- Hangs a 0.26 kg safety laser scanner in a robot's nose, and closes the view into the machine behind the scanner's slot.
- Datum: the front face of the foremost bulkhead, on the centre line; heights from the floor.
- Bulkhead threads: M5 at 60 mm to each side, 88 mm up.
- Scanner: axis 50 mm ahead; mounting face upward, at 194 mm; two M5 threads 44 mm apart, crosswise. It looks out at 132 mm.
- Slot in the cover: 536 mm wide, from 112 to 152 mm up.
- The cover's inside is 87 mm ahead in the middle and 52 mm ahead at 265 mm to the side.
- Three leads with their plugs already on must pass back, 255 mm to the left and 168 mm up.
- 600 a year.

A single bent sheet can be both screen and shelf. I use 2 mm mild steel, laser-cut and powder coated black, so that the slot shows only a dark ground.

The back wall is 550 mm wide and runs from 76 to 196 mm up, which covers the slot on all sides. It lies behind the scanner's axis and so takes nothing from the forward view. Two screws hold it to the bulkhead.

The roof bends forward at the top, and the scanner hangs from its underside at 194 mm. It tapers to 120 mm wide at its front, 83 mm ahead, and stays inside the bowed cover.

Plugs won't go through a small hole. The 20 mm grommet hole is therefore open to the wall's edge by a slot 18.6 mm high: the leads are laid in from the side, and the grommet snaps home.

CAD program (FreeCAD, mm):

```python
"""Scanner bay. Dark back wall behind the slot; the scanner hangs from its roof.

x to the right, y ahead, z up from the floor; the front face of the foremost bulkhead is at y = 478.
"""

import FreeCAD as App
import Part
from FreeCAD import Vector

UP = Vector(0, 0, 1)
RIGHT = Vector(1, 0, 0)
AHEAD = Vector(0, 1, 0)
SIDES = (1, -1)
CLEAR = {3: 3.4, 4: 4.5, 5: 5.5, 6: 6.6, 8: 9, 10: 11, 12: 13.5}

RIB_EAR = (60, 88)
RIB_YS = [-388, -221, 122, 274, 478]  # front faces
WEB_FRONT = RIB_YS[-1]
SHEET_T = 2
BAY_W, BAY_Z, BAY_TOP, BAY_ROOF, SCANNER_Y, SCANNER_SCREW = 550, 76, 196, (60, 518, 562), 528, 22


def prism(points, along):
    return Part.Face(Part.makePolygon(points + points[:1])).extrude(along)


def rounded(points, radius, height):
    """Upright block on an outline in x and y, with its corners rounded."""
    block = prism([Vector(x, y, 0) for x, y in points], UP * height)
    upright = [e for e in block.Edges if abs(e.CenterOfMass.z - height / 2) < 0.01]
    return block.makeFillet(radius, upright)


def both_sides(points):
    return points + [(-x, y) for x, y in reversed(points)]


def folded(y, z, y_end, z_end, width):
    """Bent sheet with its outer corner at y, z and an inner radius of one thickness."""
    t = SHEET_T
    section = [(y, z_end), (y, z), (y_end, z), (y_end, z - t), (y + t, z - t), (y + t, z_end)]
    sheet = prism([Vector(-width / 2, v, w) for v, w in section], RIGHT * width)
    for corner, radius in ((Vector(0, y, z), 2 * t), (Vector(0, y + t, z - t), t)):
        sheet = sheet.makeFillet(radius, [e for e in sheet.Edges if (e.CenterOfMass - corner).Length < 0.01])
    return sheet


def pockets(places, way, d, depth):
    return [Part.makeCylinder(d / 2, depth, place, way * -1) for place in places]


RIB_TAPS = [(s * RIB_EAR[0], RIB_EAR[1]) for s in SIDES]
SCANNER_SCREWS = [Vector(s * SCANNER_SCREW, SCANNER_Y, BAY_TOP) for s in SIDES]
BAY_LEAD, GROMMET = Vector(-255, WEB_FRONT + SHEET_T, 168), (20, 15, 25, 2)  # hole, bore, flange, its thickness

x, y0, y1 = BAY_ROOF
bay = folded(WEB_FRONT, BAY_TOP, y1, BAY_Z, BAY_W)
bay = bay.common(rounded(both_sides([(BAY_W, WEB_FRONT - 9), (BAY_W, y0 - 20), (BAY_W / 2 - 10, y0 - 20), (x, y1 - 1)]), 5, BAY_TOP))

cuts = pockets([Vector(u, WEB_FRONT + SHEET_T, z) for u, z in RIB_TAPS], AHEAD, CLEAR[5], SHEET_T)
cuts += pockets([BAY_LEAD], AHEAD, GROMMET[0], SHEET_T)
# the leads are laid in from the side with their grommet on
slot = GROMMET[0] - 1.4
cuts.append(Part.makeBox(BAY_W / 4, SHEET_T, slot, BAY_LEAD - Vector(BAY_W / 4, SHEET_T, slot / 2)))
cuts += pockets(SCANNER_SCREWS, UP, CLEAR[5], SHEET_T)
for tool in cuts:
    bay = bay.cut(tool)

result = bay.removeSplitter()
Part.show(result)
```
